Folding two-blade propellers need a hub between motor and blades. This one is for rotors that turn anticlockwise; 4,000 a year, used outdoors.

Datum: the motor's seat, z up, blade hinges along x, in mm.
- Motor: spigot 5 across and 4 high; two drive holes, 2.4 across and 3.5 deep, at (0, ±6).
- Motors of the other rotation have their holes at (0, ±4.4). The hub must not seat on those; its screw has only 3 of thread.
- A central screw with a 3 mm shoulder passes through.
- Blade hinges at (±9.5, 0): rivets with a 2.95 shank and, below, a head 4.6 x 0.9 that must not touch the motor.
- Blade roots are 2.6 thick, rounded at 4.8 radius, and swing about 97° each way to a stop.
- A cap closes the hinges at z = 5.8.
- Loads: 0.07 N m drive, 4.9 N lift, 160 N outward from each blade.

PA6-GF30, injection moulded, because pegs, hinge plate and blade stop then come in one piece.

The 3 mm base is a 20.5 mm disc with a lobe at each hinge. A central web, 7.8 x 13 mm, rises 2.8 mm from it. The web carries the cap, leaves the 2.6 mm blade roots 0.2 mm of freedom, and its corners stop the folded blades.

Two pegs, 3 mm long, take the drive: 0.07 / 0.012 = 5.8 N each. On a motor of the other rotation they miss the holes and hold the hub 3 mm up, so the screw only reaches the mouth of its thread.

The spigot bore is 5.15 mm with a chamfered mouth. Counterbores 1 mm deep keep the rivet heads 0.1 mm clear of the motor's seat. Two blind holes thin the web so that the plastic does not sink there.

The part in build123d (millimetres):

```python
"""Hub CCW."""

import math
from build123d import *

DRAFT = 1  # degrees, on the two blind holes in the web
LEAD_IN = 0.3
SPIGOT_D, SPIGOT_H, PEG_D, PEG_H = 5, 4, 2.4, 3
PEG_R = {"CCW": 6, "CW": 4.4}  # a propeller of the wrong hand stands on its pegs, and its screw cannot reach the thread
HUB_D = 20.5
HUB_T = 3
HUB_GAP = 2.8
HINGE_R = 9.5
HUB_LOBE_R = 4.4
WEB = (7.8, 13)  # between hub and cap; the folded blades stop on it
PROP_SCREW = (3, 3, 3)
RIVET_D = 3
RIVET_HEAD = (4.6, 0.9)


def polar(r, angle, about=(0, 0)):
    return about[0] + r * math.cos(math.radians(angle)), about[1] + r * math.sin(math.radians(angle))


def slope(angle):
    return math.tan(math.radians(angle))


def both_sides(half):
    """A closed outline from its half at positive y."""
    return [*half, *((x, -y) for x, y in reversed(half))]


def outline(points, plane=Plane.XY):
    face = Face(Wire.make_polygon(points))
    return plane * (face if face.normal_at().Z > 0 else Face(Wire.make_polygon(points[::-1])))


def peg(d, z0, z1, at=(0, 0), draft=0.5):
    """A moulded boss or core pin, d across at z0, which narrows toward z1."""
    return Solid.make_cone(d / 2, d / 2 - abs(z1 - z0) * slope(draft), abs(z1 - z0), Plane((*at, z0), z_dir=(0, 0, z1 - z0)))


def rod(d, z0, z1, at=(0, 0)):
    return Solid.make_cylinder(d / 2, abs(z1 - z0), Plane((*at, min(z0, z1))))


def lead_in(d, z, way, at=(0, 0)):
    """The chamfer at the mouth of a hole that runs from z up (1) or down (-1)."""
    return Solid.make_cone(d / 2 + LEAD_IN, d / 2 - 0.1, LEAD_IN + 0.1, Plane((*at, z), z_dir=(0, 0, way)))


HINGES = [(HINGE_R, 0), (-HINGE_R, 0)]
hand = "CCW"

web_top = HUB_T + HUB_GAP
with BuildPart() as hub:
    with BuildSketch():
        Circle(HUB_D / 2)
        with Locations(*HINGES):
            Circle(HUB_LOBE_R)
        lean = math.degrees(math.acos((HUB_D / 2 - HUB_LOBE_R) / HINGE_R))
        add(outline(both_sides([polar(HUB_LOBE_R, 180 - lean, HINGES[1]), polar(HUB_D / 2, 180 - lean), polar(HUB_D / 2, lean), polar(HUB_LOBE_R, lean, HINGES[0])])))
    extrude(amount=HUB_T)
    chamfer(hub.faces().sort_by(Axis.Z)[-1].edges(), 0.4)
    with BuildSketch(Plane.XY.offset(HUB_T)):
        RectangleRounded(*WEB, 0.5)
    extrude(amount=HUB_GAP)
    for sy in (-1, 1):  # drive pegs, and the cores above them
        add(peg(PEG_D - 0.1, 0, -PEG_H, (0, sy * PEG_R[hand])))
        add(peg(2.2, web_top, HUB_T - 1, (0, sy * 4.6), DRAFT), mode=Mode.SUBTRACT)
    add([peg(SPIGOT_D + 0.15, 0, SPIGOT_H + 0.1), lead_in(SPIGOT_D + 0.15, 0, 1), rod(PROP_SCREW[0] + 0.1, 0, web_top)], mode=Mode.SUBTRACT)
    for at in HINGES:
        add([rod(RIVET_D + 0.1, 0, HUB_T, at), rod(RIVET_HEAD[0] + 0.3, 0, RIVET_HEAD[1] + 0.1, at)], mode=Mode.SUBTRACT)

result = hub.part
```
